The free wheel at one end of a small robot's track turns on this fixed axle. Distances in mm run outward from the outer face of the frame's leg.

- Leg: 2 thick, with a slot 7 x 4.2 along the track. An M4 x 8 screw from inside holds the axle, which must be tightened to 2 N m with the track on. The track's edge starts at 5.
- Wheel: two ball bearings of 4 bore, inner rings 5.2 outside, with outermost faces at 13.9 and 36.1. End play 0.2 to 0.6.
- Screw heads on the wheel sweep round the axle from 11.5 outward, leaving a clear diameter of 11.5.
- The wheel is kept on by an M2 x 3 screw with a 5 mm head.
- Load at 25: 80 N along the track and 15 N upward.
- Indoor dust; 4,000 a year.

Tightening with the track on means holding or turning the axle through a 5 mm gap. I therefore turn it from 10 mm hexagon bar and leave the first 10 mm as a hexagon for a thin spanner. The hexagon must end short of 11.5 mm: its corners measure 11.55 mm, and the wheel's screw heads would strike them. Beyond it the body is 9 mm round.

A 5 mm shoulder at 13.9 mm touches only the bearing's inner ring. From there a 3.98 mm journal lets the bearings slide on. It ends at 36.5 mm, so the M2 screw seats on the tip and leaves 0.4 mm of end play.

The journal is most stressed at the shoulder: 81 N x 11.1 mm / 6.2 mm³ = 145 MPa. Stainless 303 bears about 240 MPa and turns well. The foot is tapped M4, 7.5 mm deep, for the 6 mm of screw that passes the leg.

The part in CadQuery (millimetres):

```python
"""Idler axle. Turned from hexagon bar. It stands on the frame's leg; its shoulder touches only the bearing's inner ring."""

import math
import cadquery as cq

SHEET = 2                           # frame, deck and wheel discs
EDGE, MOUTH = 0.3, 0.15             # lead-in chamfers and the countersink of tapped holes
SPACER_L = 17
TRACK_Y = 65
DISC_IN = TRACK_Y - SPACER_L / 2 - SHEET            # a wheel's face towards the frame
DISC_OUT = TRACK_Y + SPACER_L / 2 + SHEET
FRAME_W = 80
FLANGE_W = 0.6
JOURNAL_D = 3.98
AXLE_AF, AXLE_HEX_L = 10, 10        # a spanner on the hexagon tightens the axle on its screw
AXLE_CORNERS = AXLE_AF / math.cos(math.radians(30))
AXLE_D, SHOULDER_D, SHOULDER_L, END_PLAY = 9, 5, 0.8, 0.4
AXLE_FOOT = DISC_IN - FLANGE_W - FRAME_W / 2
AXLE_L = DISC_OUT + FLANGE_W + END_PLAY - FRAME_W / 2
FOOT_THREAD, FOOT_THREAD_L, FOOT_DRILL, FOOT_DRILL_L = 4, 7.5, 3.3, 9.5
TIP_THREAD, TIP_THREAD_L, TIP_DRILL, TIP_DRILL_L = 2, 4, 1.6, 5.2


def drill_point(d):
    """Length of the cone that a 118 degree drill leaves."""
    return d / 2 / math.tan(math.radians(118 / 2))


def turned(points):
    """Solid of revolution about Z from (radius, height) points."""
    return cq.Workplane("XZ").polyline(points).close().revolve(360, (0, 0, 0), (0, 1, 0))


body, face, bevel = AXLE_FOOT - SHOULDER_L, AXLE_AF / 2 - EDGE, (AXLE_CORNERS - AXLE_AF) / 2 + 2 * EDGE
axle = turned([(0, 0), (face, 0), (face + bevel, bevel), (face + bevel, AXLE_HEX_L - bevel), (face, AXLE_HEX_L),
               (AXLE_D / 2, AXLE_HEX_L), (AXLE_D / 2, body - EDGE), (AXLE_D / 2 - EDGE, body),
               (SHOULDER_D / 2, body), (SHOULDER_D / 2, AXLE_FOOT), (JOURNAL_D / 2, AXLE_FOOT),
               (JOURNAL_D / 2, AXLE_L - EDGE), (JOURNAL_D / 2 - EDGE, AXLE_L), (0, AXLE_L)])
axle = axle.intersect(cq.Workplane("XY").polygon(6, AXLE_CORNERS).extrude(AXLE_L))

for end, inward, thread_d, thread_l, drill_d, drill_l in ((0, 1, FOOT_THREAD, FOOT_THREAD_L, FOOT_DRILL, FOOT_DRILL_L),
                                                          (AXLE_L, -1, TIP_THREAD, TIP_THREAD_L, TIP_DRILL, TIP_DRILL_L)):
    tapped_hole = [(0, 0), (thread_d / 2 + MOUTH, 0), (thread_d / 2, MOUTH), (thread_d / 2, thread_l),
                   (drill_d / 2, thread_l), (drill_d / 2, drill_l), (0, drill_l + drill_point(drill_d))]
    axle = axle.cut(turned([(r, end + inward * depth) for r, depth in tapped_hole]))

result = axle
```
